- Fills the gap under a screw where a cap crosses an open slot in an iron gear ring.
- Datum: the slot's floor. The slot is 6 wide and 3.4 deep, with a 3.4 hole in its floor.
- At 3.4 above the datum lies the cap: aluminium, 1 mm thick here, with a 3.2 hole.
- An M3 screw runs through everything and clamps with up to 1 kN.
- The slot is open to room air at its outer end.
- Four to a product, 4,000 a year.

Without support, the screw would bend the cap's 1 mm floor into the slot. A plain tube as long as the slot is deep, 3.4 mm, passes the clamp straight to the gear ring.

The bore is 3.1 mm, close round the M3 screw, so the tube centres itself. The outside is 4.2 mm, which leaves 0.9 mm to each side of the slot. Its section is π/4 × (4.2² − 3.1²) = 6.3 mm², so 1 kN makes 160 MPa. On the cap, round the 3.2 hole, the pressure is 172 MPa, which 6061-T6 bears; on the iron floor, round its 3.4 hole, it is 209 MPa.

Stainless 303 stays clean in the open slot and cuts freely, so the piece is faced, drilled and parted off the bar.

The part in build123d (millimetres):

```python
"""Cap spacer."""

from build123d import *

SPLINE_SLOT_DEPTH = 3.4
SPACER_D, SPACER_BORE = 4.2, 3.1
SPACER_OUTSIDE = [(SPACER_D, 0), (SPACER_D, SPLINE_SLOT_DEPTH)]
SPACER_INSIDE = [(SPACER_BORE, 0), (SPACER_BORE, SPLINE_SLOT_DEPTH)]


def chamfered(outside, bore):
    """The closed half section as (radius, height) corners, with its chamfers cut."""
    corners = [(Vector(c[0] / 2, c[1]), c[2] if len(c) > 2 else 0) for c in [*outside, *bore[::-1]]]
    points = []
    for k, (corner, size) in enumerate(corners):
        neighbours = corners[k - 1][0], corners[(k + 1) % len(corners)][0]
        points += [corner + (other - corner).normalized() * size for other in neighbours] if size else [corner]
    return [(p.X, p.Y) for p in points]


def half_section(outside, bore, datum=0):
    """The sketch of a turned piece whose origin lies at the height datum."""
    with BuildSketch(Plane.XZ) as sketch:
        with BuildLine():
            Polyline([(r, z - datum) for r, z in chamfered(outside, bore)], close=True)
        make_face()
    return sketch.sketch


with BuildPart() as spacer:
    revolve(half_section(SPACER_OUTSIDE, SPACER_INSIDE), Axis.Z)

result = spacer.part
```
